This is the top half of the housing at the end of a spraying drone's arm. It joins the motor to the arm and shelters the speed controller below.

Measured from the motor's axis at arm height, with the arm coming in along −x:

- Lower half: meets it at z = 0, 126 mm across, with five vents round its foot.
- Arm: 50 mm tube ending at x = −50, with an 8 mm hole in its top at x = −105.
- A two-part collar, 56 mm bore, squeezes the joint onto the arm from x = −125 to −92.
- Motor: underside at z = 32, with a 72 mm spigot 2.4 mm deep.
- Four 7 mm metal sleeves reach the motor at radius 43 mm, at ±40° and ±112°. They take the screws' clamping.
- Load: 200 N lift, 8.3 N m torque, steady vibration.
- Washing and spray; water must not collect.
- 600 a year.

Six hundred a year, with a neck, bosses and thin walls in one piece, points to moulding. Glass-filled nylon holds its shape beside a warm motor.

The shell is 2.4 mm thick and 32 mm high, with a 72.3 mm opening that centres the motor's spigot. Four bosses guide the sleeves and are tied to the wall by thin ribs. Torque reaches them as 8.3 / (4 × 0.043) = 48 N each, and the sleeves keep the screws' clamping off the nylon.

The neck is 56 mm outside and 50 mm inside. Its joint face stands back 0.3 mm, so the collar can close it on the tube before the halves touch. A moulded pin, 7.8 mm across, enters the arm's hole and sets the pod upright. Half of a 5 mm drain lies in each flank of the neck, at the seam. The arm's tube lies behind it, so it frees only water that creeps between neck and tube; what enters the pod runs out through the lower half's vents. All of it draws straight out of the mould, upward from the joint.

The part in CadQuery (millimetres):

```python
"""Upper pod."""

import math
import cadquery as cq

DRAFT, PIN_DRAFT, RIB = 1, 0.6, 2.4  # on moulded bosses and ribs, and on core pins
SPLIT = 0.3  # each half of a clamp stops this short of the middle, so that its screws squeeze
ARM_D = 50
ARM_PIN_D = 7.9
ARM_PIN_H = 2.5
POD_R, POD_WALL = 63, 2.4
POD_TOP, POD_TOP_R, POD_TOP_ROUND = 32, 61.5, 10
POD_NECK_D, POD_NECK_TO, POD_PIN_X, ARM_END, POD_DRAIN_X, POD_DRAIN_D = 56, -125, -105, -50, -77, 5
POD_SCREW_R, POD_SCREW_ANGLES = 43, (-112, -40, 40, 112)  # uneven: the motor goes on one way only, which places its leads
POD_SLEEVE_D = 7
POD_SLEEVE_SLIP = 0.2
POD_BOSS_D, POD_BOSS_H = 11.2, 10
MOTOR_SPIGOT_D = 72


def polar(r, angle):
    return r * math.cos(math.radians(angle)), r * math.sin(math.radians(angle))


def tan(angle):
    return math.tan(math.radians(angle))


def post(d, z0, z1):
    """A moulded boss, d across at z1 and widening toward z0 by the draft."""
    height = abs(z1 - z0)
    grown = d / 2 + height * tan(DRAFT)
    direction = cq.Vector(0, 0, 1 if z0 > z1 else -1)
    return cq.Workplane(obj=cq.Solid.makeCone(d / 2, grown, height, cq.Vector(0, 0, z1), direction))


def core_pins(places, d, top):
    """They rise from the joint face, and their draft leaves them d across at the top."""
    pin = cq.Solid.makeCone(d / 2 + top * tan(PIN_DRAFT), d / 2, top)
    return cq.Workplane("XY").pushPoints(places).eachpoint(lambda loc: pin.moved(loc), combine=True)


def arm_bore(x0, x1, d=ARM_D):
    return cq.Workplane("YZ", origin=(x0, 0, 0)).circle(d / 2).extrude(x1 - x0)


def arm_pin(x):
    """Stands into the bore of an upper half."""
    return post(ARM_PIN_D - 0.1, ARM_D / 2 + 1, ARM_D / 2 - ARM_PIN_H).translate((x, 0, 0))


POD_SCREWS = [polar(POD_SCREW_R, angle) for angle in POD_SCREW_ANGLES]


def pod_body(inset):
    """A pod half as a solid, rising from its joint face."""
    return (
        cq.Workplane("XZ")
        .polyline([(0, 0), (POD_R - inset, 0), (POD_TOP_R - inset, POD_TOP - inset), (0, POD_TOP - inset)])
        .close()
        .revolve(360, (0, 0, 0), (0, 1, 0))
        .faces(">Z")
        .edges()
        .fillet(POD_TOP_ROUND - inset)
    )


def neck_gap(over):
    """What the neck leaves open at its joint face: room for the collar to close it on the arm, and a drain in each flank."""
    length = -POD_NECK_TO - POD_R + over
    width = POD_NECK_D + 2 * over
    gap = cq.Workplane("XY").box(length, width, 2 * SPLIT).translate((-POD_R - 1 - length / 2, 0, 0))
    drain = cq.Workplane("XZ", origin=(POD_DRAIN_X, 0, 0)).circle(POD_DRAIN_D / 2).extrude(width / 2, both=True)
    return gap.union(drain)


def pod_bosses():
    """Each takes a sleeve, and runs out into the wall."""
    r, w = POD_BOSS_D / 2, (RIB - 0.6) / 2
    x = POD_SCREW_R + math.sqrt(r**2 - w**2)
    boss = (
        cq.Workplane("XY", origin=(0, 0, POD_TOP - POD_BOSS_H))
        .moveTo(x, -w)
        .lineTo(POD_R, -w)
        .lineTo(POD_R, w)
        .lineTo(x, w)
        .threePointArc((POD_SCREW_R - r, 0), (x, -w))
        .close()
        .extrude(POD_BOSS_H, taper=-DRAFT)
    )
    bosses = cq.Workplane("XY")
    for angle in POD_SCREW_ANGLES:
        bosses = bosses.add(boss.rotate((0, 0, 0), (0, 0, 1), angle))
    return bosses.combine().intersect(pod_body(0))


neck = (
    cq.Workplane("XY")
    .polyline([(POD_NECK_TO, 0), (POD_NECK_TO, ARM_D / 2), (POD_NECK_TO + 1, POD_NECK_D / 2), (ARM_END, POD_NECK_D / 2), (ARM_END, 0)])
    .close()
    .revolve(180, (0, 0, 0), (1, 0, 0))
)
spigot = cq.Workplane("XY", origin=(0, 0, POD_TOP)).circle(MOTOR_SPIGOT_D / 2 + 0.15).extrude(1.5 * POD_WALL, both=True)

result = (
    pod_body(0)
    .union(neck)
    .cut(pod_body(POD_WALL))
    .cut(arm_bore(POD_NECK_TO - 1, 0))
    .cut(neck_gap(1))
    .union(arm_pin(POD_PIN_X))
    .cut(spigot)
    .union(pod_bosses())
    .cut(core_pins(POD_SCREWS, POD_SLEEVE_D + POD_SLEEVE_SLIP, POD_TOP))
)
```
